A vertical slider is pulled by a toothed belt, 50 mm wide, whose end lies in twelve grooves on the slider's face; this part keeps the belt from climbing out. Take the slider's flat face as datum, centred on the 120 mm of grooves: the belt's back stands 4.9 mm above it, the slider is 86 mm wide and ends 65 mm from the centre, and six M6 threads lie at 34 mm to each side, at -45, 0 and 45 mm along. The belt pulls with up to 6 kN, and the groove flanks slope at 30 degrees. Foam buffers of 20 mm, centred 38 mm to each side and 1 mm above the face, strike the slider's end. The column leaves 15 mm above the face and 96 mm of width. Twenty are needed a year.

The grooves take the pull; I only have to resist the lift from their flanks, at most 6 kN × tan 30° = 3.5 kN. Six countersunk M6 screws share that at under 0.6 kN each, and their heads lie flush.

The part is a plate of 6061, 86 x 130 x 13 mm, milled from flat bar. A channel 52 mm wide and 4.9 mm deep runs along it, so that it touches the belt's back just as its two side lands seat on the slider. The belt is held in its grooves without being crushed by the screws.

Over the channel 8.1 mm is left. Between the screw rows the lift bends it with about 38 Nm, which gives 27 MPa. At 130 mm long the plate ends flush with the slider, so each buffer lands on both pieces together instead of on a step.

CAD program (CadQuery, mm):

```python
"""Belt clamp. Holds one end of the belt down in twelve of the slider's teeth, and meets the buffers flush with the slider."""

import math
import cadquery as cq

SIDES = (-1, 1)
CLEAR = {3: 3.4, 4: 4.5, 5: 5.5, 6: 6.6, 8: 9}
SUNK_HEAD = {6: (13.44, 3.72, 4)}
COLUMN_D = 100
AXLE_Y = COLUMN_D / 2
BELT_PITCH = 10
BELT_TEETH = 20
BELT_BACK = 1.1
PITCH_R = BELT_PITCH * BELT_TEETH / (2 * math.pi)
BELT_Y = AXLE_Y - PITCH_R
SLIDER_HALF = 43
SLIDER_FLOOR = 22
JAW_HALF = 26
JAW_GROOVES = 12
JAW_LENGTH, JAW_T, JAW_SCREW_X, JAW_SCREW_PITCH = JAW_GROOVES * BELT_PITCH, 13, 34, 45
JAW_PLATE = JAW_LENGTH + BELT_PITCH
JAW_SCREWS = [(side * JAW_SCREW_X, k * JAW_SCREW_PITCH) for side in SIDES for k in (-1, 0, 1)]

JAW_CHANNEL = SLIDER_FLOOR - BELT_Y + BELT_BACK

channel = cq.Workplane("XY").box(2 * JAW_HALF, JAW_PLATE, JAW_CHANNEL, centered=(True, True, False))

clamp = (
    cq.Workplane("XY")
    .box(2 * SLIDER_HALF, JAW_PLATE, JAW_T, centered=(True, True, False))
    .cut(channel)
    .faces(">Z")
    .workplane(origin=(0, 0, JAW_T))
    .pushPoints(JAW_SCREWS)
    .cskHole(CLEAR[6], SUNK_HEAD[6][0], 90)
)

result = clamp
```
